The rear panel of a flat-packed cabinet, 1,000 mm high. The boards of the frame could fold sideways on their own, so this panel must keep it square. Positions are (sideways, up) from the centre line at floor level.

- Side panels: outer faces at ±265, with pilots for 3 mm screws in their rear edges at ±256 and heights 138.5, 398.5, 658.5 and 918.5.
- Top board: 978 to 1,000 up, pilots at (±85, 989).
- Bottom board: 57 to 75 up, pilots at (±85, 66).
- Two wall brackets, each with a leg 36 wide and 28 high, slide out through the panel. The legs are centred at (±229, 883).
- The inner face is seen when the cabinet is open; the outer one faces the wall.
- It may add no more than 5 mm to the depth.
- 20,000 a year.

A thin sheet held all round is very stiff in its own plane, so 3 mm is enough to keep the frame square. I use MDF bought with a white face. It needs only sawing and drilling, and no lacquer.

At 524 x 940 mm the panel stays 3 mm inside the outer faces of the sides and the top, so its raw edge is hidden from the front. From straight beside or above it can still be seen, because the panel lies behind the boards and not in a rebate. Its lower edge is level with the bottom board's underside.

Twelve holes of 3.2 mm match the pilots. They are countersunk to 6 mm on the outer face, so the heads don't hold the cabinet off the wall. The countersinks are 1.4 mm deep and leave about half the sheet under each head.

Each wall bracket passes through a round 50 mm hole. Its leg measures about 46 mm across the corners, and a round hole takes one drilling stroke.

CAD program (CadQuery, mm):

```python
"""Back. Lies on its outer face; the origin is at floor level."""

import cadquery as cq

height = 1000
opening = 494                            # between the sides
board = 18
top_t = 22
plinth_top = 75                          # level with the bottom
back_t, back_in = 3, 3
small_hole = 3.2
small_head = 6
back_pitch = 260
back_screw_x = 85
angle_leg = 36
back_hole = 50
wall_down = 95
DOWN = (0, 0, -1)
hands = (-1, 1)                          # left, right
under_top = height - top_t
side_x = (opening + board) / 2
back_w, back_low = opening + 2 * (board - back_in), plinth_top - board
back_h = height - back_in - back_low
wall_z = under_top - wall_down

back_holes = [(s * (opening - angle_leg) / 2, wall_z) for s in hands]
back_heights = [(height + back_low) / 2 + (i - 1.5) * back_pitch for i in range(4)]
back_screws = [(s * side_x, z) for s in hands for z in back_heights]
back_screws += [(s * back_screw_x, z) for s in hands for z in (back_low + board / 2, under_top + top_t / 2)]

# seen from below, local y runs towards the floor
outer_face = cq.Workplane(cq.Plane(origin=(0, 0, 0), xDir=(1, 0, 0), normal=DOWN))

back = (
    cq.Workplane("XY")
    .moveTo(0, back_low)
    .box(back_w, back_h, back_t, centered=(True, False, False))
    .pushPoints(back_holes)
    .circle(back_hole / 2)
    .cutBlind(back_t)
    .copyWorkplane(outer_face)
    .pushPoints([(x, -z) for x, z in back_screws])
    .cskHole(small_hole, small_head, 90)
)

result = back
```
